The welding torch of a rail robot rides on the end of this arm, which slides in and out of the body. Datum: the torch-end face, x running back into the body, centre line of the section.

- It passes an opening 42 x 22 mm (wide x high) and a plastic scraper, 350 mm of stroke.
- Rear: a carriage plate lies on the top face from x 454 to 513. Four M4 screws come up from below, at 483.5 ± 13 and 13 either side of centre. Two 4 mm dowels stand on the centre line at 460.5 and 506.5.
- A clamping block 34 x 13 mm goes inside the rear end.
- Front: a plug 36.2 x 16.2 mm, 30 long, tapped M5 from below at x 9 and 22.
- Load: 50 N down, 26 mm ahead of the front face.
- Sag there under 1 mm.
- Spatter, rain, grinding dust; 30 a year.

Sag decides this one. A 40 x 20 x 1.5 tube has I = (40 × 20³ − 37 × 17³) / 12 = 11,500 mm⁴. With 50 N at 480 mm from the carriage plate, stainless sags 0.8 mm and aluminium 2.3 mm. Stainless 304 also resists spatter and rust, and polished tube slides through the scraper as bought. I saw it to 513 mm.

The carriage screws clamp only the top wall, against the inner block, so the thin tube isn't crushed. That wall has four 4.5 mm holes and two reamed to 4.02 mm for the dowels, all made in one set-up because the dowels take side load. The bottom wall has 7.8 mm holes beneath the screws, to let head and driver in. Stress at that row is about 32 MPa.

At the front, two 5.5 mm holes in the bottom wall take the screws that draw the plug down onto the tube's floor.

CAD program (CadQuery, mm):

```python
"""Arm. The program's x = 0 lies 88 mm behind the torch-end face, which is at x = -88; add 88 to get the brief's x."""

import cadquery as cq

CLEAR = {2.5: 2.9, 3: 3.4, 4: 4.5, 5: 5.5, 6: 6.6, 8: 9, 10: 11}
DOWEL_FREE = 4.02
ARM_W, ARM_H, ARM_WALL, ARM_FROM = 40, 20, 1.5, -88
CARRIAGE_X = 366
CARRIAGE_L = 59
CARRIAGE_SCREWS = 13
ARM_DOWELS = (-23, 23)
CARRIAGE_MID, ARM_TO = CARRIAGE_X + CARRIAGE_L / 2, CARRIAGE_X + CARRIAGE_L
PLUG_SCREWS = (9, 22)


def corners(x, y):
    return [(sx * x, sy * y) for sx in (-1, 1) for sy in (-1, 1)]


def rounded(width, height, radius):
    """A bar with rounded edges, the full length of the arm."""
    return (
        cq.Workplane("YZ", origin=(ARM_FROM, 0, 0))
        .rect(width, height)
        .extrude(ARM_TO - ARM_FROM)
        .edges("|X")
        .fillet(radius)
    )


BLOCK_BOLTS = [(CARRIAGE_MID + x, y) for x, y in corners(CARRIAGE_SCREWS, CARRIAGE_SCREWS)]
ARM_PINS = [(CARRIAGE_MID + x, 0) for x in ARM_DOWELS]

top = cq.Workplane("XY", origin=(0, 0, ARM_H / 2))
bottom = cq.Workplane("XY", origin=(0, 0, -ARM_H / 2))

arm = rounded(ARM_W, ARM_H, 2 * ARM_WALL).cut(
    rounded(ARM_W - 2 * ARM_WALL, ARM_H - 2 * ARM_WALL, ARM_WALL)
)
arm = (
    arm.copyWorkplane(top)
    .pushPoints(BLOCK_BOLTS)
    .circle(CLEAR[4] / 2)
    .cutBlind(-ARM_WALL)
)
arm = (
    arm.copyWorkplane(top)
    .pushPoints(ARM_PINS)
    .circle(DOWEL_FREE / 2)
    .cutBlind(-ARM_WALL)
)
arm = (
    arm.copyWorkplane(bottom)
    .pushPoints(BLOCK_BOLTS)
    .circle(7.8 / 2)
    .cutBlind(ARM_WALL)  # lets screw and driver in
)
arm = (
    arm.copyWorkplane(bottom)
    .pushPoints([(ARM_FROM + x, 0) for x in PLUG_SCREWS])
    .circle(CLEAR[5] / 2)
    .cutBlind(ARM_WALL)
)

result = arm
```
